- Joins a hose elbow to a copper cooling ring under a vacuum pump. One sits at the inlet and one at the outlet, side by side and mirrored about a centre line. One part number must serve both: 4,000 a year.
- Datum: the pump's axis, that centre line, and a level 9.5 mm above the pump's underside.
- Bay for both: from 33.5 to 71 mm radius, 45.5° to each side, 18.5 mm high from the underside up.
- Copper tube: 7.94 mm outside, on a 43 mm radius circle at datum level. Its straight end enters 5 mm deep, at 43° from the centre line.
- Elbow: G1/8 hollow bolt reaching 6 mm in, with a 15.8 mm sealing ring seated at 59 mm radius, pointing outwards at 13°.
- M4 threads in the bay's roof: at 54 mm radius and 33°, and at 39.5 mm and 12°.
- Water at up to 6 bar.

Mirrored positions normally mean two parts. I make the block the same above and below its mid-plane, so that turning it over gives the other hand. Both screw holes are therefore counterbored from both faces, 8 mm wide and 4.5 mm deep.

The water path is two straight drillings that meet: an 8.8 mm hole behind the G1/8 thread, 13 mm deep, and a 6 mm bore that runs on from the tube's socket and ends 24.8 mm from its mouth. No cross plug is needed. The socket is 8 mm across and 5.5 mm deep, a close fit for solder. A 16 mm spot face gives the elbow's ring a flat seat on the round side.

At 18 mm thick the block stays 0.5 mm inside the pump's underside. It spans 34 to 60 mm radius and stops 2 mm short of the centre line, which leaves a 4 mm gap between the pair. Brass C360 mills and taps freely, solders well and suits water next to copper.

The part in OpenSCAD (millimetres):

```openscad
// Cooling block. Alike above and below, so that the same block, turned over, serves as inlet and outlet.

$fn = 96;
eps = 0.01;

G18 = [9.73, 0.907];
M4_CLEAR = 4.5;
BODY_R = 60;
PORT_FACE = 59;
SPOT_D = 16;
PORT_DEPTH = 9;
BLOCK_GAP = 4;
BLOCK_TO = 43;
BLOCK_H = 18;
ELBOW_AT = 13;
BLOCK_R = 34;
LOOP_R = 43;
TUBE_IN = 5;
WATER_BORE = 6;
WATER_PORT_L = 13;
TUBE_SEAT = 8;
BLOCK_SCREWS = [[54, 33], [39.5, 12]];  // radius and angle
BLOCK_CBORE = [8, 4.5];  // diameter and depth
WATER_BORE_L = LOOP_R * tan(BLOCK_TO - ELBOW_AT);

function polar(r, angle) = r * [cos(angle), sin(angle)];

function arc(r, start, end, centre = [0, 0], steps = 48) =
    [for (i = [0:steps]) centre + polar(r, start + (end - start) * i / steps)];

// A place on the side of the pump, with its z axis pointing outward.
module radial(r, angle)
    rotate(angle) translate([r, 0, 0]) rotate([0, 90, 0]) children();

// Goes down from the origin.
module bore(d, depth)
    translate([0, 0, -depth]) cylinder(d = d, h = depth + eps);

module block_outline(inner_round = 3, outer_round = 1) {
    near = BLOCK_R + inner_round;
    far = BODY_R - outer_round;
    near_end = BLOCK_TO - asin(inner_round / near);
    far_end = BLOCK_TO - asin(outer_round / far);
    polygon(concat(
        arc(BLOCK_R, asin(BLOCK_GAP / 2 / BLOCK_R), near_end),
        arc(inner_round, near_end + 180, BLOCK_TO + 90, polar(near, near_end), 24),
        arc(outer_round, BLOCK_TO + 90, far_end, polar(far, far_end), 24),
        arc(BODY_R, far_end, asin(BLOCK_GAP / 2 / BODY_R))
    ));
}

module block()
    difference() {
        linear_extrude(BLOCK_H, center = true) block_outline();

        // water port
        radial(PORT_FACE, ELBOW_AT) {
            cylinder(d = SPOT_D, h = 2);
            bore(G18[0], PORT_DEPTH - 1);
            bore(round((G18[0] - G18[1]) * 10) / 10, WATER_PORT_L);
        }

        // tube port
        translate(polar(LOOP_R, BLOCK_TO)) radial(0, BLOCK_TO + 90) {
            bore(TUBE_SEAT, TUBE_IN + 0.5);
            bore(WATER_BORE, WATER_BORE_L);
        }

        // screws, counterbored on both sides
        for (p = BLOCK_SCREWS) translate(polar(p[0], p[1])) {
            cylinder(d = M4_CLEAR, h = BLOCK_H + 2 * eps, center = true);
            for (turn = [0, 180]) rotate([turn, 0, 0])
                translate([0, 0, BLOCK_H / 2]) bore(BLOCK_CBORE[0], BLOCK_CBORE[1]);
        }
    }

block();
```
